- Job: floor and chassis of a rolling steel cabinet, body 914 x 457 mm. 30,000 a year.
- Datum: centre of the floor's top face; x across, y to the rear, z up.
- Two sides stand on it, held by M4 screws from above at x = ±438, y = -163, 0, 163.
- Each corner takes a bumper: M4 screws in both faces, 13 and 64 from the corner, z = -19.
- The back panel: M4 at x = -330, 0, 330 in the rear face, z = -19.
- A magnetic catch: M4 from above at x = ±26, y = -206.5.
- A 6 mm lock rod comes down at x = 47, y = -207.5, 13 mm deep.
- Caster carriers 114 x 102 fit inside the four corners, between z = -1 and -37. Caster centres are 794 apart in x.
- Load: 667 N spread on the floor, under whose middle a hat stiffener runs along x; 500 N from a post at each corner.
- Damp garage, oil.

The floor must span 794 mm between casters and offer threads on its top, front, rear and ends. A tray open below does both: 1 mm DC01, 38 deep, blanked in one die, then folded and powder coated.

The long rims turn in by 10 at the bottom. As a beam, the tray sees 667 x 794 / 8 = 66,200 N·mm. With a second moment of about 52,000 mm⁴ that is 43 MPa at the lower edge, so 1 mm is enough, with the stiffener carrying the deck between the rims.

One millimetre holds barely one and a half turns of M4. Each of the 27 screw places is therefore a 6 mm hole that centres a weld nut behind the sheet.

The lock rod gets a slot of 18 x 8. It leaves 1 mm on each side of the rod from front to rear, and 6 mm each way across, to allow for the door's position.

The part in CadQuery (millimetres):

```python
"""Base."""

import cadquery as cq

WIDTH = 914
DEPTH = 457
RIM = 38
HANDS = -1, 1
T_TRAY = 1
T_PLATE = 2
M4 = 4
NUT_HOLE = {M4: 6, 8: 10.5}                # centres the collar of a DIN 929 weld nut
POST_W = 38
POST_MID = POST_W / 2
RAIL_SCREWS = (-163, 0, 163)
RETURN = 10
LIP_SCREWS = (-330, 0, 330)
BUMPER_SCREWS = (13, 64)
DOOR_W = 410
DOOR_T = 17
DOOR_PROUD = 2.5
KNUCKLE_R = 3
HINGE_X = WIDTH / 2 - POST_W - KNUCKLE_R
LOCK_X = 44
CAM_Z = -20
ROD_D = 6
SHOULDER_L = 3
ROD_Z = CAM_Z - T_PLATE - SHOULDER_L / 2
CATCH_D = 15
CATCH_SCREW = 26
CATCH_Y = DOOR_T - DOOR_PROUD + CATCH_D / 2 - DEPTH / 2


def block(x, y, z, bottom):
    """A box centred in x and y that stands on the given height."""
    return cq.Workplane("XY", origin=(0, 0, bottom)).box(x, y, z, centered=(True, True, False))


def tray(w, d, h, t, long_rim):
    """A sheet with all edges folded down, open at the corners, and returns along the long sides."""
    ends = (
        block(w, d - 4 * t, h, -h).edges("|Y and >Z").fillet(2 * t)
        .cut(block(w - 2 * t, d - 4 * t, h - t, -h).edges("|Y and >Z").fillet(t))
    )
    sides = (
        block(w - 4 * t, d, h, -h).edges("|X").fillet(2 * t)
        .cut(block(w - 4 * t, d - 2 * t, h - 2 * t, t - h).edges("|X").fillet(t))
        .cut(block(w - 4 * t, d - 2 * long_rim, 2 * t, -h))
    )
    return ends.union(sides)


RAIL_POINTS = [(hand * (WIDTH / 2 - POST_MID), y) for hand in HANDS for y in RAIL_SCREWS]
INNER_POINTS = RAIL_POINTS + [(k * CATCH_SCREW, CATCH_Y) for k in (-1, 1)]


def bumper_points(span):
    return [(hand * (span / 2 - s), -RIM / 2) for hand in HANDS for s in BUMPER_SCREWS]


rod_slot = (
    cq.Workplane("XY")
    .center(HINGE_X - KNUCKLE_R - DOOR_W + LOCK_X, -DEPTH / 2 - DOOR_PROUD - ROD_Z)
    .slot2D(18, ROD_D + 2)
    .extrude(-T_TRAY)
)
inner_holes = cq.Workplane("XY").pushPoints(INNER_POINTS).circle(NUT_HOLE[M4] / 2).extrude(-T_TRAY)
lip_holes = (
    cq.Workplane("XZ", origin=(0, DEPTH / 2, 0))
    .pushPoints([(x, -RIM / 2) for x in LIP_SCREWS])
    .circle(NUT_HOLE[M4] / 2)
    .extrude(T_TRAY)
)
# the bumper holes face each other, so each drill runs through both walls
side_holes = (
    cq.Workplane("XZ").pushPoints(bumper_points(WIDTH))
    .circle(NUT_HOLE[M4] / 2).extrude(DEPTH, both=True)
)
end_holes = (
    cq.Workplane("YZ").pushPoints(bumper_points(DEPTH))
    .circle(NUT_HOLE[M4] / 2).extrude(WIDTH, both=True)
)

base = (
    tray(WIDTH, DEPTH, RIM, T_TRAY, long_rim=RETURN)
    .cut(rod_slot)
    .cut(side_holes)
    .cut(end_holes)
    .cut(lip_holes)
    .cut(inner_holes)
)

result = base
```
